When the cylinder pulls, its ball nut tries to leave the back of the tube it sits in, with 7,800 N. Your part keeps it there.

From the nut's rear face, the datum, the tube is threaded M36 x 1.5 for 6 mm and then ends. Nothing may stand out beyond that end, because a rubber stop meets it there. The nut is 33 mm in diameter. A 20 mm ball screw runs through the middle, turning at up to 3,350 rpm, and it is already in place when the part goes on from behind; the tightening tool comes the same way. The space is greased and reaches 100 °C. Plan for 600 a year.

With only 6 mm of length I fill all of it with thread: a ring M36 x 1.5, 6 long, turned from C45 tube and blackened. A 1 mm chamfer on the front rim helps it start. The 5 mm of full thread left sees about 29 MPa in shear at 7,800 N, so steel has plenty in hand. The thread alone doesn't lock, though, and pull and push by turns could work the ring loose. So it goes in with threadlocker rated for 150 °C, on threads cleaned of oil and grease, the tube's as well as the ring's. A thin coat, kept off the ring's first turn, stays out of the ball nut, and it cures before the cylinder runs.

The bore is 22, which clears the turning screw by 1 mm a side and leaves a broad face against the nut.

There is no room for a hexagon or a rim to grip. Four holes, 3 wide and 3 deep, sit in the rear face on a 28 circle, where a tubular pin spanner reaches them over the screw. They stop halfway through, so the face on the nut stays whole. A jig places them.

The part in OpenSCAD (millimetres):

```openscad
// Nut ring. It clamps the ball nut in the tube.
// Clean both threads of oil and grease, and fit with threadlocker rated for 150 C.

$fn = 96;

SCREW_D = 20;
NUT_THREAD = 36;
NUT_RING_L = 6;
NUT_RING_CIRCLE = 28;
PIN_HOLE = 3;  // for pin spanners
PIN_HOLE_DEEP = 3;
BEVEL = 1;
eps = 0.01;


module pin_holes(circle_d) {
    for (a = [0, 90, 180, 270])
        rotate([0, 0, a])
            translate([circle_d / 2, 0, NUT_RING_L - PIN_HOLE_DEEP])
                cylinder(d = PIN_HOLE, h = PIN_HOLE_DEEP + eps);
}

// A ring with a chamfer on the outer rim at z = 0.
module ring(outer, inner, length, bevel) {
    rotate_extrude()
        polygon([
            [inner / 2, 0],
            [outer / 2 - bevel, 0],
            [outer / 2, bevel],
            [outer / 2, length],
            [inner / 2, length]
        ]);
}


difference() {
    ring(NUT_THREAD, SCREW_D + 2, NUT_RING_L, BEVEL);
    pin_holes(NUT_RING_CIRCLE);
}
```
